This ring closes the top of a small hydraulic vane rotator and brings in its oil. Heights start at the chamber's face. Below lies a 34 mm ring with a 22.5 mm bore. A fixed barrier, 7 mm wide, stands in it at 180°, and oil must enter close beside each flank, from M3 hose nipples pointing out at 155° and 205°. Six M2.5 cap screws clamp the stack at 14.7 mm radius, every 60° from 0°. Dowels of 2 mm enter 1.75 mm at (0, ±14.7) and (−9.2, ±2.05). A 7 mm journal passes through, in a bush 9 mm outside and 4.5 mm long, pressed in from above. A flat bracket plate covers the top, 10.5 mm up; its four M2.5 screws reach 4 mm in at 9.7 mm radius, at 45° to the axes. The chamber sees 4.5 MPa, the bush 0.9 kN sideways. We build 300 a year.

I turn it from 303 bar, which cuts cleanly and doesn't rust. Bush seat and shaft-seal groove are cut in one chucking, so they share an axis. Below the seat the bore is 7.15 mm, clear of the journal, which leaves the side load to the bush.

At 4.5 MPa over a 26 mm circle the cap is lifted with 2.4 kN, or 400 N a screw, which M2.5 carries easily. The bracket plate lies flat on top, so the screw heads sink into notches 4 mm deep.

Each nipple's port runs inward 4 mm up and meets a 1.6 mm hole drilled up from the chamber at 10 mm radius, right beside the barrier. The face seal is an O-ring groove from 23.5 to 26 mm across. It lies outside the chamber's bore, so it can't lead oil round the barrier. That face is ground last.

The part in build123d (millimetres):

```python
"""Port cap."""

from math import cos, radians, sin, tan
from build123d import *

PITCH = {1.6: 0.35, 2: 0.4, 2.5: 0.45, 3: 0.5, 4: 0.7}
TAP_DRILL = {1.6: 1.25, 2: 1.6, 2.5: 2.05, 3: 2.5, 4: 3.3}
DRILL_POINT = 140
EDGE = 0.3
RING_D = 34
CAP_H = 10.5
TIE_R, TIE_HOLE_D, NOTCH_W, NOTCH_H = 14.7, 2.7, 6.4, 4
TIES = range(0, 360, 60)
PORT_ANGLES, PORT_SEAT_R, PORT_SEAT_D, PORT_THREAD, PORT_DEPTH = (155, 205), 16.5, 6, 3.6, 4.5
CAP_PORT_Z = 4
LAND_GAP = 0.15
UPPER_JOURNAL_D = 7
UPPER_BUSH_D = 9
UPPER_SEAT_DEPTH = 4.8
GROOVE_W = 1.3
GROOVE_DEPTH = 0.8
CAP_GROOVE_Z = 2.5
FACE_GROOVE = (23.5, 26)
DOWNCOMER_D, DOWNCOMER_R = 1.6, 10
DOWEL_D = 2
DOWEL_DEPTH = 2.1
RING_DOWELS, BARRIER_DOWELS = [(0, way * TIE_R) for way in (1, -1)], [(9.2, way * 2.05) for way in (1, -1)]
BRACKET_SCREW_R, BRACKET_SCREW_ANGLES, BRACKET_SCREW_DEPTH = 9.7, range(45, 360, 90), 4.7
UP, DOWN = (Align.CENTER, Align.CENTER, Align.MIN), (Align.CENTER, Align.CENTER, Align.MAX)


def polar(r, angle):
    return r * cos(radians(angle)), r * sin(radians(angle))


def outline(corners):
    """A flat shape through corners (x, y) or (x, y, radius)."""
    with BuildSketch() as shape:
        Polygon(*[c[:2] for c in corners], align=None)
        for x, y, *radius in corners:
            if radius:
                fillet(shape.vertices().sort_by_distance((x, y, 0))[0], radius[0])
    return shape.sketch


def section(corners):
    """The half section (r, z) of a turned piece."""
    return Plane.XZ * outline(corners)


def drilled(d, depth):
    """A blind hole down from the origin, with the drill's point."""
    point = d / 2 / tan(radians(DRILL_POINT / 2))
    with BuildPart() as hole:
        revolve(section([(0, 0), (0, -depth - point), (d / 2, -depth), (d / 2, 0)]), Axis.Z)
    return hole.part


def drill_depth(size, depth):
    return depth + 2 * PITCH[size]


def tapped(size, depth):
    """A blind tapped hole down from the origin."""
    with BuildPart() as hole:
        add(drilled(TAP_DRILL[size], drill_depth(size, depth)))
        Cylinder(size / 2, depth, align=DOWN)
    return hole.part


def oil_port(depth=PORT_DEPTH, seat_d=PORT_SEAT_D):
    """An M3 port under a spot face at the origin."""
    with BuildPart() as port:
        add(drilled(TAP_DRILL[3], depth))
        Cylinder(3 / 2, PORT_THREAD, align=DOWN)
        Cylinder(seat_d / 2, 3, align=UP)
    return port.part


def radial(angle, r, z, x=0):
    """A place r out from an upright axis through (x, 0), its z pointing outward."""
    return Pos(x, 0, z) * Rot(0, 0, angle) * Pos(r, 0, 0) * Rot(0, 90, 0)


def groove(r, z, depth, width=GROOVE_W):
    """Corners of a groove in a half section, rising in z; depth is + outward."""
    return [(r, z - width / 2), (r + depth, z - width / 2), (r + depth, z + width / 2), (r, z + width / 2)]


def sleeve(bore, d, length):
    with BuildPart() as piece:
        Cylinder(d / 2, length, align=UP)
        Hole(bore / 2)
    return piece.part


def head_notches(angles):
    with BuildSketch() as shape:
        for angle in angles:
            SlotCenterPoint(polar(RING_D / 2, angle), polar(TIE_R, angle), NOTCH_W)
    return shape.sketch


RING_R = RING_D / 2


def ring_outside(height):
    return [(RING_R - EDGE, 0), (RING_R, EDGE), (RING_R, height - EDGE), (RING_R - EDGE, height)]


def chamber_face():
    """What the cap loses in the face that closes the chamber: the O-ring's groove and the dowels' holes. Drawn down from z = 0, and turned over for the cap."""
    with BuildPart() as cuts:
        with Locations((0, 0, -GROOVE_DEPTH)):
            add(sleeve(*FACE_GROOVE, GROOVE_DEPTH))
        with Locations(*RING_DOWELS, *[(-x, y) for x, y in BARRIER_DOWELS]):
            add(drilled(DOWEL_D, DOWEL_DEPTH))
    return cuts.part


CAP_LAND_R, CAP_GROOVE_R = (UPPER_JOURNAL_D + LAND_GAP) / 2, UPPER_JOURNAL_D / 2 + GROOVE_DEPTH
CAP_SEAT = [(UPPER_BUSH_D / 2 + EDGE, CAP_H), (UPPER_BUSH_D / 2, CAP_H - EDGE), (UPPER_BUSH_D / 2, CAP_H - UPPER_SEAT_DEPTH), (CAP_LAND_R, CAP_H - UPPER_SEAT_DEPTH)]
CAP_PORT_DEPTH = PORT_SEAT_R - DOWNCOMER_R + DOWNCOMER_D / 2

bore = [*CAP_SEAT, *groove(CAP_LAND_R, CAP_GROOVE_Z, CAP_GROOVE_R - CAP_LAND_R)[::-1], (CAP_LAND_R, EDGE), (CAP_LAND_R + EDGE, 0)]
underside = Rot(180, 0, 0)
with BuildPart() as cap:
    revolve(section(ring_outside(CAP_H) + bore), Axis.Z)
    extrude(Plane.XY.offset(CAP_H - NOTCH_H) * head_notches(TIES), NOTCH_H, mode=Mode.SUBTRACT)
    with PolarLocations(TIE_R, len(TIES)):
        Hole(TIE_HOLE_D / 2)
    with Locations(*[(*polar(BRACKET_SCREW_R, a), CAP_H) for a in BRACKET_SCREW_ANGLES]):
        add(tapped(2.5, BRACKET_SCREW_DEPTH), mode=Mode.SUBTRACT)
    # each port leads down to one side of the barrier
    with Locations(*[radial(a, PORT_SEAT_R, CAP_PORT_Z) for a in PORT_ANGLES]):
        add(oil_port(CAP_PORT_DEPTH), mode=Mode.SUBTRACT)
    with Locations(*[Pos(*polar(DOWNCOMER_R, a)) * underside for a in PORT_ANGLES]):
        add(drilled(DOWNCOMER_D, CAP_PORT_Z), mode=Mode.SUBTRACT)
    with Locations(underside):
        add(chamber_face(), mode=Mode.SUBTRACT)

result = cap.part
```
